One finger pushes this piece 2.5 mm inward to free a centrifuge's lid, and it must survive a 50 N push. It goes without tools onto a flat stem, 16.6 wide and 2 thick, that tapers 0.6° a side and stands 12 mm out from a plate; with the plate's face as y 0 and the stem's underside as z 0, a barb 5 wide and 0.5 deep hangs under the stem from y −8.2 to −10.4. The lid's tab has its front face at y −2.5 and must not be touched at full travel, and a control panel passes through y −8.9, z −9.9, rising 48° toward the plate; 10,000 a year.

The back face stands 6 mm in front of the plate. After 2.5 mm of travel it is still 1 mm clear of the lid's tab.

The piece is 22.5 mm wide and 9.2 mm high, broad enough for a fingertip. Its face is cut parallel to the panel, with edges rounded to 1.2 mm. A 6 mm deep slot, slightly smaller than the stem, takes up play, and its end carries the push straight into the stem.

Under the slot a window leaves a strap 2 mm long and 0.6 mm thick, its top 0.2 mm below the slot's floor. The strap springs over the barb and then sits behind its square shoulder, so that no screw is needed. It bridges 15.8 mm, held at both ends. At 1.2 mm thick and level with the slot's floor it would be too stiff: the barb would force it down 0.6 mm and strain it about 5% at its ends, where ABS yields at about 2%. Thin and lowered, it gives only 0.4 mm, at about 1.7%, and still catches 0.4 mm of the shoulder.

I mould it in ABS, parted at the back. The core forms the slot, and one slide from below forms the window.

The model, in CadQuery:

```python
"""Release button. Here y 0 is its back face, 6 mm in front of the plate's face; z 0 is the stem's underside."""

import math
import cadquery as cq

DRAFT = 0.6
PANEL_TILT = 48
LATCH_W = 16.6
LATCH_T = 2
STEM = 12
BUTTON_W, BUTTON_L, BUTTON_GAP = 22.5, 14, 6
SNAP_Y = 2
SNAP_L = 2.6
STRAP_T = 0.6
STRAP_DROP = 0.2  # from the slot's floor down to the strap's top
BUTTON = [(0, -2.7), (-3.2, 6.5)]  # y, z: its lower edge and the top of its face


def tan(degrees):
    return math.tan(math.radians(degrees))


def make_button():
    height = BUTTON[1][1] - BUTTON[0][1]
    outline = cq.Sketch().rect(BUTTON_W, height).vertices().fillet(3)
    button = (
        cq.Workplane("XZ", origin=(0, 0, (BUTTON[0][1] + BUTTON[1][1]) / 2))
        .placeSketch(outline)
        .extrude(BUTTON_L, taper=1.5)
    )

    # its face lies parallel to the panel
    tilt = math.radians(PANEL_TILT)
    normal = cq.Vector(0, -math.sin(tilt), math.cos(tilt))
    face_plane = cq.Plane(origin=(0, *BUTTON[1]), xDir=(1, 0, 0), normal=normal)
    button = button.cut(cq.Workplane(face_plane).rect(60, 60).extrude(20))
    button = button.faces(cq.selectors.ParallelDirSelector(normal)).edges().fillet(1.2)

    # a tight seat on the latch's stem
    tight = 2 * BUTTON_GAP * tan(DRAFT) + 0.08
    seat = (
        cq.Workplane("XZ", origin=(0, 0, LATCH_T / 2))
        .rect(LATCH_W - tight, LATCH_T - tight)
        .extrude(STEM - BUTTON_GAP, taper=DRAFT)
    )

    # a window from below leaves a thin strap that springs over the barb
    window = cq.Workplane("XY", origin=(0, -SNAP_Y - SNAP_L, 0.5 - 5)).box(
        LATCH_W - 0.8, SNAP_L, 5, centered=(True, False, False)
    )
    relief = cq.Workplane("XY", origin=(0, 0, 0.1 - STRAP_DROP - STRAP_T - 5)).box(
        LATCH_W - 0.8, 2 * SNAP_Y, 5, centered=(True, True, False)
    )

    # the strap lies below the slot's floor, so that the barb bends it less
    drop = cq.Workplane("XY", origin=(0, 0, 0.1 - STRAP_DROP)).box(
        LATCH_W - 0.8, 2 * SNAP_Y, 0.5, centered=(True, True, False)
    )
    return button.cut(seat).cut(window).cut(relief).cut(drop)


result = make_button()
```
